This piece is the foot of a welded chair frame, where the frame meets the four columns that carry it. Origin midway between the columns, x forward.

- Columns below: 32 mm in diameter, bored 11, at (±60, ±85). M10 cap screws come down through them from above.
- Frame above: two mild steel box tubes, 30 × 30 × 3, along x at y = ±50. They run on past the front, and start to bend upward at x = −75.
- An earth lead with an M5 ring terminal must land on bare metal between the tubes, near the back.

Someone may stand with 1,500 N on a front corner of the chair's footplate, 540 ahead of the origin and 125 to one side. The front column on that side then pushes up with about 4.3 kN, and the rear one on the other side pulls down with about 3.6 kN. 20 frames a year, indoors, wiped with disinfectant.

Columns and tubes don't line up: the columns stand at 85, while the tubes' outer sides are at 65. The plate bridges those 20 mm in bending. 4.3 kN × 20 mm = 86 N m, taken over 50 mm of a 7.94 mm plate, gives about 165 MPa, below the 235 MPa yield of S235.

Mild steel welds directly to the tubes. The outline and the four column holes are laser cut, which suits 20 a year, and only the earth thread is drilled and tapped afterwards. It is powder coated with the frame, all but the earth point: coating would insulate the ring terminal, so the M5 thread is plugged and a 20 mm circle round it on the top face is masked first. Once the terminal is screwed down tight, the steel still bare round it is painted over, or disinfectant would rust it and creep under the terminal.

The plate is 210 wide and runs from x = −76, where the tubes begin to rise, to +80, so every column is covered by its full diameter. The four holes are 11 mm. A 16 mm screw head at y = 85 stays 12 mm clear of the tube. The M5 earth thread is at (−62, 0). Corners are rounded to 8 mm.

The model, in build123d:

```python
"""Seat plate."""

from build123d import *

CLEAR = {3: 3.4, 4: 4.5, 5: 5.5, 6: 6.6, 8: 9, 10: 11}
FRAME_EARTH = (-62, 0)
COLUMN_X = 60
COLUMN_Y = 85
PLATE_T, PLATE_BACK, PLATE_FRONT, PLATE_W = 7.94, -76, 80, 210
SIDES = (-1, 1)


def corners(x, y, z=0):
    return [Pos(a * x, b * y, z) for a in SIDES for b in SIDES]


COLUMNS = corners(COLUMN_X, COLUMN_Y)


def figure(*points, plane=Plane.XY):
    """A polygon; a third number rounds that corner."""
    with BuildSketch(plane) as sketch:
        Polygon(*[p[:2] for p in points], align=None)
        for x, y, radius in [p for p in points if len(p) > 2]:
            fillet(sketch.vertices().sort_by_distance((x, y, 0))[0], radius)
    return sketch.sketch


with BuildPart() as plate:
    extrude(figure((PLATE_BACK, -PLATE_W / 2, 8), (PLATE_FRONT, -PLATE_W / 2, 8), (PLATE_FRONT, PLATE_W / 2, 8), (PLATE_BACK, PLATE_W / 2, 8)), PLATE_T)
    with Locations(*COLUMNS):
        Hole(CLEAR[10] / 2)
    with Locations(FRAME_EARTH):
        Hole(5 / 2)

result = plate.part
```
